To keep a toy shopping trolley quiet on hard floors, a soft ring runs round each of its four wooden wheels, so 40,000 are needed a year. The wheel is 100 mm across, with a square groove in the middle of its rim, 4.7 mm wide, down to a seat 88 mm in diameter. The ring is put on by hand without glue, must not be pulled off by a child or creep round, and has to hold the rim clear of the floor in normal rolling at about 12 N a wheel; a child's step can briefly bring 200 N.

The ring has to stretch over the rim and then grip, so I mould it in TPE. Its bore is 85 mm, 3 mm under the seat, which keeps it tight. Passing the 100 mm rim takes 18 percent of stretch. That also thins the 5 mm width to about 4.6, so it drops into the 4.7 mm groove. Once seated it relaxes to about 4.9 mm, and the groove's walls pinch it.

Moulded 103 mm outside, it grows to nearly 106 on its seat and stands almost 3 mm proud of the rim. Two thirds of its section stay inside the groove, out of reach of fingers.

All four edges have a 1.5 mm radius. The section is the same either way round, so the mould parts at the middle plane and the ring can't be fitted backwards. The gate goes on the flank, where the groove hides its mark.

The model, in FreeCAD:

```python
"""Tyre."""

import FreeCAD as App
import Part
from FreeCAD import Vector

AXLE_Z = 51.5
TYRE_D, TYRE_W, TYRE_R = 2 * AXLE_Z, 5, 1.5
TYRE_SEAT_D, TYRE_STRETCH = 88, 3

# drawn as moulded; on its seat it grows by TYRE_STRETCH
half = Part.makeCylinder(TYRE_D / 2, TYRE_W / 2).cut(
    Part.makeCylinder((TYRE_SEAT_D - TYRE_STRETCH) / 2, TYRE_W / 2)
)
tyre = half.fuse(half.translated(Vector(0, 0, -TYRE_W / 2)))
rims = [
    e
    for e in tyre.Edges
    if isinstance(e.Curve, Part.Circle) and abs(e.Curve.Center.z) > TYRE_W / 4
]
tyre = tyre.makeFillet(TYRE_R, rims)

result = tyre
Part.show(result)
```
